This panel closes a sweeper robot's tail round its litter door and faces the dock. Heights are from the ground, widths from the centreline, in mm.

- Door: clear opening 345 each side, up to 950, open below. Rubber safety edges 15 wide are glued beside it, and a rubber strip above it from 935 to 980; the edges' 4 mm leads pass inward near the top.
- Frame posts reach from 351 to 383 each side, with M5 rivet nuts at 367, heights 480, 700 and 900. The plate rests on the nuts' heads, 0.6 proud of the posts.
- Side skins are screwed on with M5 at 445 (heights 195, 445) and 428 (596, 936). They end at 475 out below 485 high, and at 449 above 543; their lower edge is at 157. The roof, 1.9 thick, closes the top: its outer face is at 1027.5 out to 331, and falls to 999 at 449.
- Dock: charging contacts at 408, height 655; water inlet at 403 right, height 260.
- Also two stop buttons, two lamps, key switch, camera, two ultrasonic sensors and sounder. All units have M22 barrels with 26 mm nuts.
- A slap on a button: 200 N.

Rain; 150 a year.

Everything mounts on one plane, so I use a flat plate, laser-cut with all its holes in one setting. 5052 aluminium resists rain and road spray.

The button's slap sets the thickness. The plate rests on the posts' rivet nuts, so a button 408 mm out stands 41 mm beyond its support. Over a strip 100 mm wide, 3.04 mm plate sees 200 × 41 / 154 = 53 MPa. 5052-H32 yields at about 190 MPa, 3.6 times that. 1.9 mm sheet would see 136 MPa, a margin of only 1.4.

The dock fixes three of the twelve 22.3 mm holes. I put the others in the same two columns, 403 to 408 mm out, where their nuts clear the posts. The stop buttons are highest, at 850 mm, in easy reach.

The outline stays 4 mm inside the side skins' outer faces and follows the roof. Six 5.5 mm holes fix the plate to the posts. Eight 7 mm holes take rivet nuts for the skins, because the plate is too thin for a good thread. Two 10 mm holes pass the leads.

The part in build123d (millimetres):

```python
"""Rear panel."""

from functools import cache
from build123d import *

T14 = 1.9
T11 = 3.04
RAIL_W = 38.1
CLEAR = {3: 3.4, 4: 4.5, 5: 5.5, 6: 6.6, 8: 9, 10: 11, 12: 13.5}  # clearance holes by screw size
PANEL_HOLE = 22.3
RIVET_HOLE = 7
GAP = 3
HALF = 475
CREASE_Z = 485
WAIST_Z = 543
REAR_X = 293
SKIRT_Z = 157
SIDE_Y = 449
SIDE_LOW = 547
SIDE_TOP = 985
PILLAR_Y, PILLAR_PITCH = 428, 170  # screws of the upper panels
SHOULDER_Z, ROOF_Y, ROOF_Z = 999, 320, 1053
ROOF_CORNER_X, ROOF_END, ROOF_TAIL = 132, (200, 280), (350, 362)  # the tail juts out over the rear door, its full length
RAIL_IN = 348
DOOR_Y = 342
DOORWAY_TOP = 950
DOOR_LEAD = (400, 962)
DOOR_LEAD_HOLE = 10
SIDES = (-1, 1)
Z = Vector(0, 0, 1)


def grid(xs, ys):
    return [(x, y) for x in xs for y in ys]


def both(*values):
    return [s * v for v in values for s in SIDES]


def outline(*corners):
    """A polygon's sketch; a third number in a corner is its radius."""
    with BuildSketch(mode=Mode.PRIVATE) as sketch:
        area = sum(a[0] * b[1] - a[1] * b[0] for a, b in zip(corners, corners[1:] + corners[:1]))
        Polygon(*[c[:2] for c in (corners if area > 0 else corners[::-1])], align=None)
        for x, y, *radius in corners:
            if radius and radius[0]:
                fillet(sketch.vertices().sort_by_distance((x, y, 0))[0], radius[0])
    return sketch.sketch


def holes(d, points, along=Z, reach=40):
    """Holes through what lies within reach of each point, either way."""
    with Locations(*[Plane(Vector(p), z_dir=along).location for p in points]):
        Cylinder(d / 2, 2 * reach, mode=Mode.SUBTRACT)


def plate(t, *corners):
    extrude(outline(*corners), t, dir=Z)


def normal(corners):
    return sum((a.cross(b) for a, b in zip(corners, corners[1:] + corners[:1])), Vector()).normalized()


def on_plane(corners, x=None, y=None, z=None):
    """The point in the plane of three corners that has the two coordinates given."""
    n, given = normal([Vector(c) for c in corners]), (x, y, z)
    k = given.index(None)
    missing = (n.dot(Vector(corners[0])) - sum(a * b for a, b in zip(n, given) if b is not None)) / tuple(n)[k]
    return (*given[:k], missing, *given[k + 1:])


RAIL_Y = RAIL_IN + RAIL_W / 2
SIDE_MID = (SIDE_LOW + SIDE_TOP) / 2
ROOF_D, ROOF_F, ROOF_G = (ROOF_CORNER_X, ROOF_Y, ROOF_Z), (*ROOF_END, ROOF_Z), (REAR_X, SIDE_Y, SHOULDER_Z)
ROOF_E = on_plane([ROOF_D, ROOF_F, ROOF_G], *ROOF_TAIL)
PILLAR_ZS = [SIDE_MID + z for z in both(PILLAR_PITCH)]
SKIRT_TAIL_SCREWS = grid([HALF - 30], (195, 445))
TAIL_NUTS = grid(both(PILLAR_Y), PILLAR_ZS) + [(s * y, z) for s in SIDES for y, z in SKIRT_TAIL_SCREWS]
TAIL_SCREW_ZS = (480, 700, 900)
TAIL_UNITS = {"Stop button": grid(both(408), [850]), "Tail lamp": grid(both(408), [770]), "Isolator": [(-408, 712)], "Rear camera": [(408, 712)],
              "Charging contact": grid(both(408), [655]), "Ultrasonic sensor": grid(both(403), [315]), "Water inlet": [(403, 260)], "Sounder": [(-403, 260)]}


@cache
def make_rear_panel():
    """Drawn flat: x runs to the robot's right from the centreline, y up from the ground, and z to the rear. It frames the door and carries the lamps, stop buttons and docking fittings"""
    under, hip = T14 + 0.6, Vector(ROOF_F) + (Vector(ROOF_E) - Vector(ROOF_F)) * (REAR_X - ROOF_F[0]) / (ROOF_E[0] - ROOF_F[0])
    half = [(DOOR_Y + GAP, DOORWAY_TOP, 4), (DOOR_Y + GAP, SKIRT_Z, 4), (HALF - 4, SKIRT_Z, 4), (HALF - 4, CREASE_Z - 1), (SIDE_Y - 4, WAIST_Z),
            (SIDE_Y - 4, SHOULDER_Z - under), (hip.Y, hip.Z - under)]
    with BuildPart() as part:
        plate(T11, *half, *[(-p[0], *p[1:]) for p in half[::-1]])
        holes(CLEAR[5], grid(both(RAIL_Y), TAIL_SCREW_ZS))
        holes(RIVET_HOLE, TAIL_NUTS)
        holes(PANEL_HOLE, [p for places in TAIL_UNITS.values() for p in places])
        holes(DOOR_LEAD_HOLE, grid(both(DOOR_LEAD[0]), DOOR_LEAD[1:]))
    return part.part


result = make_rear_panel()
```
